In a robot's forearm, this gear turns the hollow shaft that rolls the wrist. Positions are in mm along the shaft, from the gear's rear end.

- Pinion: module 2, 32 teeth, 20°, teeth from −1 to 15, centres 96 apart; reduction 2:1.
- Hollow shaft: Ø42, starting at 12, with an 8 × 5 × 18 key centred at 33. The joint is made on the bench and must not work loose.
- Main bearing, 60 × 95 × 18, from 20 to 38, runs on the gear.
- Lip seal, 55 mm track, from 42 to 50, pushed on from the front.
- An inner shaft's bearing, Ø47 × 9, sits in the gear from 0 to 9.
- Room: Ø142 as far as 20. Another gear turns behind −5.
- Peak torque 53 Nm, reversing; 1,710 rpm, in grease.
- 300 each year.

Centres of 96 mm and a 2:1 ratio at module 2 give 64 teeth and an outside diameter of 132 mm, 5 mm clear of the wall all round. The 14 mm wide teeth lie inside the pinion's width.

Gear, bearing journal and seal track are one piece, so they run true to each other and need no joints between them. It is turned and hobbed from 16MnCr5, case hardened, then ground. The hard case serves the seal's track as well as the teeth, which carry 53 / 0.064 = 0.8 kN.

The hub steps down from 68 to 60 mm for the bearing and to 55 mm for the seal. A cone down to 51 mm at the front end opens the seal's lip. Over the keyway, about 4 mm of wall remains under the seal.

The bore is a press fit on the shaft, and the key backs it. A 47 mm recess at the rear holds the inner shaft's bearing.

The keyway runs through to the front end, beyond the lip seal, and the key leaves 0.2 mm free above it. Left open, it would let grease from between the shafts creep out there. So once the gear is on its shaft, the 14 mm of keyway in front of the key are degreased, filled with two-part epoxy from the key outward, and wiped flush with the front end. Epoxy hardens right through, while an anaerobic sealant would stay liquid in a gap 2 mm deep. It has set before the lip seal is pushed on.

CAD program (CadQuery, mm):

```python
"""J4 gear. It lies along z, front end up; its rear end, the brief's 0, is at z = -128."""

import math
import cadquery as cq

LEAD_IN = 0.6
PRESS = 0.02
BACKLASH = 0.1
REAR, FRONT = -128, -72
KEY_WIDE, KEY_DEEP = 8, 2.1
BORE = 42


def polar(r, angle):
    return r * math.cos(math.radians(angle)), r * math.sin(math.radians(angle))


def flank(module, teeth, backlash=BACKLASH, addendum=1):
    """One flank of a 20 degree involute tooth from root to tip, as (radius, angle from the tooth's middle)."""
    pitch, pressure = module * teeth / 2, math.radians(20)
    base, root, tip = pitch * math.cos(pressure), pitch - 1.25 * module, pitch + addendum * module
    at_base = (math.pi * module / 2 - backlash) / (2 * pitch) + math.tan(pressure) - pressure
    radii = [root, (root + tip) / 2, tip]
    return [(r, math.degrees(at_base - math.tan(roll := math.acos(base / r)) + roll)) for r in radii]


module, teeth, start, end = 2, 64, -128, -114
tip = module * (teeth + 2) / 2
seat = (60 + PRESS) / 2
bore = BORE / 2

# The outside and the bore, with a lead-in on every outer corner
profile = [
    (tip - LEAD_IN, REAR), (tip, REAR + LEAD_IN),
    (tip, end - LEAD_IN), (tip - LEAD_IN, end),
    (34, end), (34, -108 - LEAD_IN), (34 - LEAD_IN, -108),
    (seat, -108), (seat, -89 - LEAD_IN), (seat - LEAD_IN, -89),
    (27.5, -89), (27.5, -78), (25.5, FRONT),
    (bore + LEAD_IN, FRONT), (bore, FRONT - LEAD_IN),
    (bore, -119 + LEAD_IN), (bore + LEAD_IN, -119),
    (23.5, -119), (23.5, REAR + LEAD_IN), (23.5 + LEAD_IN, REAR),
]
blank = cq.Workplane("XZ").polyline(profile).close().revolve(360, (0, 0, 0), (0, 1, 0))

# Everything outside the teeth
gaps = cq.Workplane("XY", origin=(0, 0, start)).circle(module * teeth)
points = flank(module, teeth)
for k in range(teeth):
    middle = 360 * k / teeth
    rising = [polar(r, middle - a) for r, a in points]
    falling = [polar(r, middle + a) for r, a in points]
    gaps = gaps.lineTo(*rising[0]) if k else gaps.moveTo(*rising[0])
    gaps = (
        gaps.threePointArc(rising[1], rising[2])
        .lineTo(*falling[2])
        .threePointArc(falling[1], falling[0])
    )
gaps = gaps.close().extrude(end - start)

# the J4 gear's keyway is filled with epoxy in front of the key, or grease would pass the lip seal
keyway = cq.Workplane("XY", origin=(0, 0, REAR)).box(
    bore + KEY_DEEP, KEY_WIDE, FRONT - REAR, centered=(False, True, False)
)

result = blank.cut(gaps).cut(keyway)
```
